This is a classroom robot car's frame. Datum: the floor under the axle's middle; x sideways, y rearward, z up, in mm.

1. Two gearmotors bear at x ±42, shafts at y 0, z 32. Each has M3 screws at y −20.5, z 32 ± 8.75, and a 4 mm peg at y −11. An 8.5 mm wheel boss turns round the shaft. The motor strap's hook at y −31 stays uncovered.
2. Four M4 studs, 6 long, at x ±32, y −66 and 14, z 47.5, carry the controller and the push on its plugs. A 30 × 44 pad sticks between them.
3. M4 screws at x ±8 hold a sensor on a front face (y −85, z 39.5), and a roller with a sensor under a face at z 17.5, y −76.
4. A plug of 9.7 × 9.4 passes down at x 0, y −59.5.
5. Beams with an 8 mm M4 grid fit at nose and tail.
6. Loaded car: 0.6 kg. Tyres' inner faces: 96.8 apart. Floor clearance: 10.
7. Yearly need: 10,000.

The neighbours want faces that look up, forward, down and to both sides, so I fold them all from one sheet. At 10,000 a year a stamping die is worth its cost. The sheet is 2 mm aluminium 5052-H32 with 2 mm inner bends.

The thickness follows from the M4 threads. At 0.7 pitch, 2 mm gives almost three turns, enough for the sensors and the roller. The studs take the plugging forces, so collars 1.8 mm deep make their threads 3.8 mm long.

The side walls carry the gearmotors; an 11 mm hole leaves over 1 mm round each wheel boss. Their lower edge stays 12.5 mm above the floor. They run on as ears in front and as sloping tabs behind, with 4.3 mm holes for the beams. The end walls stop 0.5 mm short of the side bends, so each fold is free. Their lower edges turn inward, and the front one seats the roller. The side walls also have a zigzag opening and the front wall a curved slot.

The bends decide where some holes go and when they are made. At z 23.5 the front wall's lower pair, at x ±24, would run 0.15 mm into the bend below it, where folding stretches the holes and a nut can't sit flat. So the pair sits one grid step higher, at z 31.5, and clears that bend by 7.85 mm. The gearmotors' two upper M3 holes end 1.05 mm from the side bends, and the five of the front wall's upper row about 2 mm from the bend above them. Punched in the flat sheet, these seven would be pulled out of round, so I have them pierced after folding, which takes a further stage of the die. The sensor's two, at x ±8, are tapped after that.

The model, in FreeCAD:

```python
"""Chassis."""

import math
import FreeCAD as App
import Part
from FreeCAD import Vector

GRID = 8
M4 = 4
M4_CLEAR = 4.3  # ISO 273 fine: every hole and slot that an M4 screw passes
TYRE_D = 64
AXLE_Z = TYRE_D / 2
SHEET, BEND_R = 2, 2
OUTER_R = BEND_R + SHEET
HALF_W = 44
DECK_Z, SILL_Z, KEEL_Z = 47.5, 17.5, 12.5  # deck, underside of the return flanges, lower edge of the side walls
NOSE_Y, TAIL_Y = -85, 28
RELIEF = 0.5  # the corner notches reach this far past the bends
END_HALF_W = HALF_W - OUTER_R - RELIEF
RETURN_L = 12  # flat length of the return flanges
TAIL_HALF_W, TAIL_TAPER_Z = 20, 41.5  # the rear wall narrows below this height
EAR_Y, EAR_R, EAR_HOLE = -98, 12, 8
EAR_Z = SILL_Z + EAR_R
KEEL_FROM, KEEL_TO = -82, -48
TAB_Y, TAB_Z, TAB_END, TAB_RISE = 50, 45.5, 54, 45  # the tail tab's last holes, its end, its slope in degrees
TAB_ROWS, TAB_HALF, TAB_ROOT_Z = 9, 14.5, 39.5  # rows of holes and edges, above and below its middle line
ZIGZAG_Y, ZIGZAG_HALF, ZIGZAG_W, ZIGZAG_LOW, ZIGZAG_TOP, ZIGZAG_DIP = -64.5, 11, 4, 19.5, 38.5, 27
FACE_Z = 39.5  # upper row of holes in the front wall, pierced after folding
SMILE_HALF, SMILE_Z, SMILE_SAG, SMILE_W = 9, 29.8, 3, 4.2
PILLAR_X = 32
PILLAR_DY = 40
COLLAR_H = 1.8  # tapped collars under the deck, for the pillars
BOARD_Y = -26
DECK_SLOT_X = 24
WINDOW_Y, WINDOW_W, WINDOW_L = -59.5, 13, 11  # passes an RJ25 plug and the motors' plugs
CASTER_SCREW_Y = -76
SHAFT_HOLE, PEG_HOLE, M3_CLEAR, HOOK_SLOT = 11, 4.5, 3.4, (8, 5.5)  # the wheel's boss turns in the shaft hole
PILLARS = [(x, BOARD_Y + y) for y in (-PILLAR_DY, PILLAR_DY) for x in (-PILLAR_X, PILLAR_X)]
DECK_HOLES = [(x, BOARD_Y - PILLAR_DY) for x in (-2 * GRID, 2 * GRID)] + [(x, 18) for x in (-GRID, 0, GRID)] + [(-GRID, 0), (-GRID, -12)]
FACE_HOLES = [(k * GRID, FACE_Z) for k in (-3, 0, 3)] + [(k * GRID, FACE_Z - GRID) for k in (-3, 3)]  # the lower pair stays clear of the bend below
FLANGE_HOLES = [(x, TAIL_Y - 10.5) for x in (-GRID, GRID)]
FACE_TAPS, FLANGE_TAPS = [(x, FACE_Z) for x in (-GRID, GRID)], [(x, CASTER_SCREW_Y) for x in (-GRID, GRID)]  # tapped M4 for the sensors
HOOK_X = -29.5
HOOK_L = 3.6
BOLT_X = -20.5
BOLT_Y = 8.75  # the upper holes, near the side bends, are pierced after folding
PEG_X = -11
XY = App.Rotation()
XZ = App.Rotation(Vector(1, 0, 0), 90)  # normal -y
YZ = App.Rotation(Vector(1, 1, 1), 120)  # normal +x


def post(x, y, d, z0, z1):
    """A round along z."""
    return Part.makeCylinder(d / 2, z1 - z0, Vector(x, y, z0))


def plate(face, plane, start, thickness=SHEET):
    """A face drawn in (u, v), set on a plane and thickened along its normal from start."""
    solid = face.extrude(Vector(0, 0, thickness))
    solid.Placement = App.Placement(plane.multVec(Vector(0, 0, start)), plane)
    return solid


def outline(corners):
    """A face through corners (u, v) or (u, v, radius)."""
    points = [Vector(c[0], c[1], 0) for c in corners]
    turns = []
    for i, corner in enumerate(corners):
        p = points[i]
        if len(corner) == 2:
            turns.append([p])
            continue
        radius = corner[2]
        back = (points[i - 1] - p).normalize()
        ahead = (points[(i + 1) % len(points)] - p).normalize()
        half = back.getAngle(ahead) / 2
        reach = radius / math.tan(half)
        middle = (back + ahead).normalize() * (radius / math.sin(half) - radius)
        turns.append([p + back * reach, p + middle, p + ahead * reach])
    edges = []
    for i, turn in enumerate(turns):
        if len(turn) == 3:
            edges.append(Part.Arc(*turn).toShape())
        following = turns[(i + 1) % len(turns)][0]
        if turn[-1].distanceToPoint(following) > 1e-6:
            edges.append(Part.LineSegment(turn[-1], following).toShape())
    return Part.Face(Part.Wire(edges))


def disc(u, v, d):
    return Part.Face(Part.Wire([Part.makeCircle(d / 2, Vector(u, v, 0))]))


def slot(a, b, width):
    """A slot from one centre to the other."""
    a, b = Vector(a[0], a[1], 0), Vector(b[0], b[1], 0)
    along = (b - a).normalize() * (width / 2)
    across = Vector(-along.y, along.x, 0)
    return Part.Face(Part.Wire([
        Part.Arc(b - across, b + along, b + across).toShape(),
        Part.LineSegment(b + across, a + across).toShape(),
        Part.Arc(a + across, a - along, a - across).toShape(),
        Part.LineSegment(a - across, b - across).toShape(),
    ]))


def both_sides(half):
    """The corners of a symmetric outline, from those at +u."""
    return half + [(-c[0], *c[1:]) for c in reversed(half) if c[0]]


def tab_y(z, above):
    """Where the line that runs so far above the tail tab's middle reaches the height z."""
    return TAB_Y + (z - above - TAB_Z) / math.tan(math.radians(TAB_RISE))


def tab_point(back, above):
    return TAB_Y - back * math.cos(math.radians(TAB_RISE)), TAB_Z + above - back * math.sin(math.radians(TAB_RISE))


def side_wall_corners():
    """(y, z, radius) round a side wall, from the front end of its bend to the rear end."""
    front, rear, top = NOSE_Y + OUTER_R + RELIEF, TAIL_Y - OUTER_R - RELIEF, DECK_Z - OUTER_R
    end_z = TAB_Z + (TAB_END - TAB_Y) * math.tan(math.radians(TAB_RISE))
    return [(front, top), (front, EAR_Z + EAR_R, 1), (EAR_Y - EAR_R, EAR_Z + EAR_R, EAR_R - 0.1), (EAR_Y - EAR_R, SILL_Z, EAR_R - 0.1),
            (KEEL_FROM, SILL_Z, 40), (KEEL_TO, KEEL_Z, 40), (tab_y(KEEL_Z, -TAB_HALF), KEEL_Z, 8), (TAB_END, end_z - TAB_HALF, 4),
            (TAB_END, end_z + TAB_HALF, 3), (tab_y(TAB_ROOT_Z, TAB_HALF), TAB_ROOT_Z, 2), (rear, TAB_ROOT_Z, 1), (rear, top)]


def side_wall_holes():
    """(y, z, diameter): the ear, the tail tab and the gearmotor's seat."""
    ring = [(EAR_Y + GRID * math.cos(k * math.pi / 4), EAR_Z + GRID * math.sin(k * math.pi / 4), M4_CLEAR) for k in range(8)]
    tab = [(*tab_point(k * GRID, above), M4_CLEAR) for k in range(3) for above in (-TAB_ROWS, TAB_ROWS)]
    seat = [(0, AXLE_Z, SHAFT_HOLE), (PEG_X, AXLE_Z, PEG_HOLE), (BOLT_X, AXLE_Z - BOLT_Y, M3_CLEAR), (BOLT_X, AXLE_Z + BOLT_Y, M3_CLEAR)]
    return [(EAR_Y, EAR_Z, EAR_HOLE), *ring, *tab, *seat]


def side_wall_slots():
    """(one centre, the other, width): along the tail tab, and for the strap's hook."""
    hook, reach = HOOK_X - HOOK_L / 2, (HOOK_SLOT[0] - HOOK_SLOT[1]) / 2
    return [(tab_point(0, 0), tab_point(2 * GRID, 0), M4_CLEAR), ((hook - reach, AXLE_Z), (hook + reach, AXLE_Z), HOOK_SLOT[1])]


def zigzag_corners():
    inner = ZIGZAG_HALF - ZIGZAG_W
    half = [(0, ZIGZAG_DIP, 2), (inner, ZIGZAG_TOP - 5.5, 1), (inner, ZIGZAG_LOW, 1.9), (ZIGZAG_HALF, ZIGZAG_LOW, 1.9),
            (ZIGZAG_HALF, ZIGZAG_TOP, 2), (inner + 0.5, ZIGZAG_TOP, 2), (0, ZIGZAG_DIP + 5, 1)]
    return [(ZIGZAG_Y + u, z, r) for u, z, r in both_sides(half)]


def smile():
    radius = (SMILE_HALF ** 2 + SMILE_SAG ** 2) / (2 * SMILE_SAG)
    centre_z = SMILE_Z - SMILE_SAG + radius
    lean = math.asin(SMILE_HALF / radius)

    def at(r, angle):
        return Vector(r * math.sin(angle), centre_z - r * math.cos(angle), 0)

    inner, outer = radius - SMILE_W / 2, radius + SMILE_W / 2
    tip_x = SMILE_HALF + SMILE_W / 2 * math.cos(lean)
    tip_z = SMILE_Z + SMILE_W / 2 * math.sin(lean)
    return Part.Face(Part.Wire([
        Part.Arc(at(outer, -lean), at(outer, 0), at(outer, lean)).toShape(),
        Part.Arc(at(outer, lean), Vector(tip_x, tip_z, 0), at(inner, lean)).toShape(),
        Part.Arc(at(inner, lean), at(inner, 0), at(inner, -lean)).toShape(),
        Part.Arc(at(inner, -lean), Vector(-tip_x, tip_z, 0), at(outer, -lean)).toShape(),
    ]))


under, wall_top = DECK_Z - SHEET, DECK_Z - OUTER_R
front, rear = NOSE_Y + OUTER_R, TAIL_Y - OUTER_R

# deck with the front and rear walls and their return flanges
folded = [(front + RETURN_L, SILL_Z), (NOSE_Y, SILL_Z, OUTER_R), (NOSE_Y, DECK_Z, OUTER_R),
          (TAIL_Y, DECK_Z, OUTER_R), (TAIL_Y, SILL_Z, OUTER_R), (rear - RETURN_L, SILL_Z),
          (rear - RETURN_L, SILL_Z + SHEET), (TAIL_Y - SHEET, SILL_Z + SHEET, BEND_R), (TAIL_Y - SHEET, under, BEND_R),
          (NOSE_Y + SHEET, under, BEND_R), (NOSE_Y + SHEET, SILL_Z + SHEET, BEND_R), (front + RETURN_L, SILL_Z + SHEET)]
chassis = plate(outline(folded), YZ, -END_HALF_W, 2 * END_HALF_W)
for side in (-1, 1):
    taper = [(END_HALF_W, TAIL_TAPER_Z), (TAIL_HALF_W, SILL_Z + OUTER_R + SHEET), (TAIL_HALF_W, 0), (HALF_W, 0), (HALF_W, TAIL_TAPER_Z)]
    chassis = chassis.cut(plate(outline([(side * x, z) for x, z in taper]), XZ, -(TAIL_Y + 1), TAIL_Y + 1))
flange_corners = [e for e in chassis.Edges
                  if abs(e.CenterOfMass.z - (SILL_Z + SHEET / 2)) < 0.1 and front + 1 < e.CenterOfMass.y < rear - 1]
chassis = chassis.makeFillet(3, flange_corners)

# the two long bends
bends = both_sides([(HALF_W - SHEET, under, BEND_R), (HALF_W - SHEET, wall_top), (HALF_W, wall_top), (HALF_W, DECK_Z, OUTER_R)])
parts = [plate(outline(bends), XZ, -(rear - RELIEF), rear - front - 2 * RELIEF)]

# side walls
openings = [outline(zigzag_corners())]
openings += [disc(y, z, d) for y, z, d in side_wall_holes()]
openings += [slot(a, b, width) for a, b, width in side_wall_slots()]
for x in (HALF_W - SHEET, -HALF_W):
    wall = plate(outline(side_wall_corners()), YZ, x)
    parts.append(wall.cut([plate(face, YZ, x) for face in openings]))

parts += [post(x, y, M4 + SHEET, under - COLLAR_H, under) for x, y in PILLARS]
chassis = chassis.multiFuse(parts).removeSplitter()
cuts = [post(x, y, M4, under - COLLAR_H, DECK_Z) for x, y in PILLARS]

# openings of the deck
cuts += [post(x, y, M4_CLEAR, under, DECK_Z) for x, y in DECK_HOLES]
for x in (-DECK_SLOT_X, DECK_SLOT_X):
    cuts.append(plate(slot((x, BOARD_Y - PILLAR_DY), (x, BOARD_Y + PILLAR_DY), M4_CLEAR), XY, under))
window = both_sides([(WINDOW_W / 2, WINDOW_Y - WINDOW_L / 2, 2), (WINDOW_W / 2, WINDOW_Y + WINDOW_L / 2, 2)])
cuts.append(plate(outline(window), XY, under))

# front wall
face_openings = [disc(x, z, M4_CLEAR) for x, z in FACE_HOLES] + [disc(x, z, M4) for x, z in FACE_TAPS] + [smile()]
cuts += [plate(face, XZ, -(NOSE_Y + SHEET)) for face in face_openings]
for d, places in ((M4_CLEAR, FLANGE_HOLES), (M4, FLANGE_TAPS)):
    cuts += [post(x, y, d, SILL_Z, SILL_Z + SHEET) for x, y in places]

result = chassis.cut(cuts).removeSplitter()
Part.show(result)
```
